When a breaker opens, its pole shaft arrives with about 12.5 J still in the moving parts, and two buffers must share this and bring the shaft to rest. Each sits on a fixed 12 mm steel bar parallel to the shaft and is struck by the flank of a steel lever 19 mm wide, which in the open position stands 22 mm from the bar's axis; along the bar there is room for 25 mm, from 1 mm beyond the lever's outer face inward. The shaft may overrun by 7°, about 4 mm at the buffer, before other parts are in danger, the air is at 45 °C, and we need 2,000 buffers a year.

Each buffer has 6.25 J to absorb in about 4 mm, a mean force of some 1.5 kN. A steel spring would give nearly all of that back and throw the contacts toward closing again. Polyurethane turns part of the energy into heat, and is tough enough to be struck by a bare steel lever.

The lever's distance fixes the outside at 44 mm, so that the buffer just touches it in the open position and also serves as the shaft's stop. With a 12 mm bore for the bar, 16 mm of rubber lies under the blow, and 4 mm squeezes it by about a quarter. The width of 20 mm matches the lever's 19 mm, so practically the whole flank bears. The room along the bar is 5 mm longer than that, so the buffer is glued to the bar, or it could creep out from under the lever.

That makes 28 cm³ a buffer, or 0.22 J/cm³. Whether the overrun stays within 7° must be tested.

The shape is a plain ring. It is sawn from extruded tube, which needs no mould.

The part in build123d (millimetres):

```python
"""Buffer. Two of them, 28 cm3 each, take the 12.5 J of the opening poles in about 4 mm.

z runs along the bar from the breaker's middle; the lever's outer face lies at z = 114.5, and the ring ends 1 mm beyond it.
"""

from build123d import *

LINK_T = 4.76
PLAY = 0.24
RELIEF_R = 0.5
WASHER = {5: (5.3, 10, 1), 6: (6.4, 12, 1.6), 8: (8.4, 16, 1.6), 12: (13, 24, 2.5)}
BUFFER_D = 44
BUFFER_W = 20
BUFFER_BAR_D = 12
REBOUND_X = 120.7
CUT = Mode.SUBTRACT


def outline(*corners):
    """A polygon; a corner's third number is its radius."""
    points = [c[:2] for c in corners]
    if sum(a[0] * b[1] - a[1] * b[0] for a, b in zip(points, points[1:] + points[:1])) < 0:
        points.reverse()
    with BuildSketch() as s:
        Polygon(*points, align=None)
        for c in corners:
            if len(c) > 2 and c[2]:
                fillet(s.vertices().sort_by_distance((*c[:2], 0))[0], c[2])
    return s.sketch


def circles(d, *centres):
    with BuildSketch() as s:
        with Locations(*(centres or [(0, 0)])):
            Circle(d / 2)
    return s.sketch


def spindle(start, *steps, bore=0, lead=0.4):
    """Revolves steps of (diameter, length) about Z, with a lead-in at both ends."""
    z, points = start, []
    for d, length in steps:
        points += [(d / 2, z), (d / 2, z + length)]
        z += length
    first, last = points[0][0], points[-1][0]
    if lead:
        points = [(first - lead, start), (first, start + lead), *points[1:-1], (last, z - lead), (last - lead, z)]
    revolve(Plane.XZ * outline((bore / 2, start), *points, (bore / 2, z)), Axis.Z)


def turned(start, *steps, bore=0, lead=0.4, reliefs=()):
    """reliefs: diameter and place of round undercuts, into which the grinding wheel runs out at a shoulder."""
    with BuildPart() as p:
        spindle(start, *steps, bore=bore, lead=lead)
        for d, z in reliefs:
            revolve(Plane.XZ * circles(2 * RELIEF_R, (d / 2, z)), Axis.Z, mode=CUT)
    return p.part


result = turned(REBOUND_X - LINK_T / 2 - PLAY - BUFFER_W - WASHER[12][2], (BUFFER_D, BUFFER_W), bore=BUFFER_BAR_D, lead=0)
```
